This part turns a pinion's quarter turn into a breaker's switching motion, 3,000 a year, greased. From the pinion's axis and the tray it slides on (x right, y up, z outward), the pinion has 24 teeth, module 2, with one tooth pointing along x at mid-travel; two guide pins with 6 mm studs stand at x 48, y 29 and -35; and travel is 37.7 each way. A crank of 18 turns about x at y -3, z 29, with a 6 mm pin spanning x 65.7 to 77.7, and its shaft ends at x 71. At mid-travel the pin stands 40° above the +y direction; moving down must swing it 97° toward the tray, and moving up must hold it 2.3 lower. A locking bolt, 3 x 14, at (59.5, -27) must enter 4.5 deep only from 13.5 down to the end, and then stop 940 N.

The rack lies flat and the crank's track stands upright, so one 3 mm blank bent to an L gives both. The laser cuts rack and window, and the track is milled after bending, which keeps it true to the crank.

The load sets the material. One tooth carries 940 / (3 x 2 x 0.48) = 326 MPa, too much for mild steel, so this is 42CrMo4, nitrided against wear. That steel gets a generous inside bend of 7.5.

- The track is 6.2 wide. An arc of about 33 radius drives the crank, a short crest marks mid-travel, and a straight run 2.3 lower holds the pin while the slider moves up.
- The upright's outer face is at x 70, clear of the crank's shaft.
- The window starts 13.5 late and is 39 long, so the bolt fits from there to the end. Its edge takes 940 / (3 x 3) = 104 MPa.
- The body is 104 long, and the rack ends in whole teeth.

CAD program (CadQuery, mm):

```python
"""Right slider at mid-travel. The pinion's axis stands at y = 3 here, not at 0; x counts from that axis and z from the tray."""

import cadquery as cq
from math import acos, asin, cos, degrees, dist, pi, radians, sin, tan


def polar(radius, angle, origin=(0, 0)):
    return (origin[0] + radius * cos(radians(angle)), origin[1] + radius * sin(radians(angle)))


def less(point, origin):
    return (point[0] - origin[0], point[1] - origin[1])


def swing_angle(handle):
    """How far a swing arm leans when the breaker's handle in its window leans by that angle."""
    return handle + degrees(asin((SWING_Z - HANDLE_AT[1]) * sin(radians(handle)) / SWING_R))


RUN = 0.1  # play on each side of the crank's pin in its track
LEAD_IN = 0.4  # the ramp runs on so far past the pin's last place
SIDES = (-1, 1)
DECK = 23
HANDLE_AT, HANDLE_THROW = (0, 56), 21
SWING_Z = 110
SWING_R = 42
SWING_THROW = swing_angle(HANDLE_THROW)
CRANK_R = 18
CRANK_OFF = 40
FOLLOWER_D = 6
DWELL, RELIEF, RELIEF_RADII = 3, 2.3, (15, 10)  # the groove's crest resets the breaker; the idle run lies so much lower that the latch takes the springs
SHAFT_Y = 3
TRAY_Z = 104  # the mechanism base's front face
SHAFT_THROW = 90
RACK_MODULE = 2
PINION_TEETH = 24
BACKLASH = 0.1  # off each tooth
PINION_R = RACK_MODULE * PINION_TEETH / 2
STROKE = PINION_R * radians(SHAFT_THROW)
SLIDER_T, SLIDER_BEND, SLIDER_L, SLIDER_X, SLIDER_TOP, SLIDER_CORNER = 3, 7.5, 104, 70, 154, 34
GUIDE_X = 48
GUIDE_PITCH = 64
GUIDE_STUD = 6
LOCK_X = 59.5
LOCK_Y = -24
LOCK_W = 14
LOCK_T = 3
LOCK_LEAD_IN = 1
LOCK_FROM = 13.5  # the slider's travel from off at which the bolt stops it: past where the contacts snap open, short of the reset


def follower(handle):
    """Where the follower stands over the mechanism base when the breaker's handle is at that angle."""
    return polar(CRANK_R, CRANK_OFF - SWING_THROW + swing_angle(handle), (0, DECK + SWING_Z - TRAY_Z))


RAMP_TOP, RAMP_FOOT = less(follower(HANDLE_THROW), (-DWELL / 2, 0)), less(follower(-HANDLE_THROW), (-STROKE, 0))
RAMP_R = dist(RAMP_TOP, RAMP_FOOT) ** 2 / (2 * (RAMP_TOP[1] - RAMP_FOOT[1]))


def slider_track():
    """The follower's way: the idle run that locks the breaker off, the crest that resets it, and the ramp that closes it."""
    (y, z), (crest, trough) = RAMP_TOP, RELIEF_RADII
    slope = degrees(acos(1 - RELIEF / (crest + trough)))
    ramp = degrees(asin((RAMP_FOOT[0] - y) / RAMP_R) + LEAD_IN / RAMP_R)
    idle_end = (y - DWELL - (crest + trough) * sin(radians(slope)), z - RELIEF)
    rise_centre = (idle_end[0], idle_end[1] + trough)
    brow_centre = (y - DWELL, z - crest)
    ramp_centre = (y, z - RAMP_R)
    return (
        cq.Workplane("YZ", origin=(SLIDER_X, 0, 0))
        .moveTo(y - DWELL / 2 - STROKE, z - RELIEF)
        .lineTo(*idle_end)
        .threePointArc(polar(trough, slope / 2 - 90, rise_centre), polar(trough, slope - 90, rise_centre))
        .threePointArc(polar(crest, 90 + slope / 2, brow_centre), (y - DWELL, z))
        .lineTo(y, z)
        .threePointArc(polar(RAMP_R, 90 - ramp / 2, ramp_centre), polar(RAMP_R, 90 - ramp, ramp_centre))
    )


pitch, half, top = pi * RACK_MODULE, SLIDER_L / 2, SLIDER_TOP - TRAY_Z
tip, root = PINION_R - RACK_MODULE, PINION_R + 1.25 * RACK_MODULE
mouth, floor = (pitch / 4 + BACKLASH / 2 + (PINION_R - x) * tan(radians(20)) for x in (tip, root))

# the bent sheet
outer = SLIDER_BEND + SLIDER_T
bend = (SLIDER_X - outer, outer)
slider = (
    cq.Workplane("XZ", origin=(0, SHAFT_Y, 0))
    .moveTo(tip, 0)
    .lineTo(bend[0], 0)
    .threePointArc(polar(outer, -45, bend), (SLIDER_X, bend[1]))
    .lineTo(SLIDER_X, top)
    .lineTo(SLIDER_X - SLIDER_T, top)
    .lineTo(SLIDER_X - SLIDER_T, bend[1])
    .threePointArc(polar(SLIDER_BEND, -45, bend), (bend[0], SLIDER_T))
    .lineTo(tip, SLIDER_T)
    .close()
    .extrude(half, both=True)
    .edges("|X")
    .edges(">Z")
    .fillet(SLIDER_CORNER)
)

# the rack
gap = (
    cq.Workplane("XY")
    .polyline([(tip, -mouth), (root, -floor), (root, floor), (tip, mouth)])
    .close()
    .extrude(SLIDER_T)
)
for k in range(-8, 9):
    slider = slider.cut(gap.translate((0, SHAFT_Y + k * pitch, 0)))
rack_ends = (
    cq.Workplane("XY")
    .pushPoints([((tip + root) / 2, SHAFT_Y + s * half) for s in SIDES])
    .rect(root - tip, 2 * RACK_MODULE)
    .extrude(SLIDER_T)
)
slider = slider.cut(rack_ends)  # the rack ends in whole teeth

# the guide studs' holes
studs = (
    cq.Workplane("XY")
    .pushPoints([(GUIDE_X, s * GUIDE_PITCH / 2) for s in SIDES])
    .circle(GUIDE_STUD / 2)
    .extrude(SLIDER_T)
)
slider = slider.cut(studs)

# the interlock bolt's window runs right through the bend
window = cq.Workplane("XY", origin=(LOCK_X - LOCK_T, LOCK_Y - LOCK_W / 2 + LOCK_FROM, 0)).box(
    SLIDER_X, STROKE - LOCK_FROM + LOCK_W + LOCK_LEAD_IN, SLIDER_BEND + 2 * SLIDER_T, centered=False
)
slider = slider.cut(window)

# the follower's groove
groove = slider_track().offset2D(FOLLOWER_D / 2 + RUN).extrude(-2 * SLIDER_T)
slider = slider.cut(groove)

result = slider
```
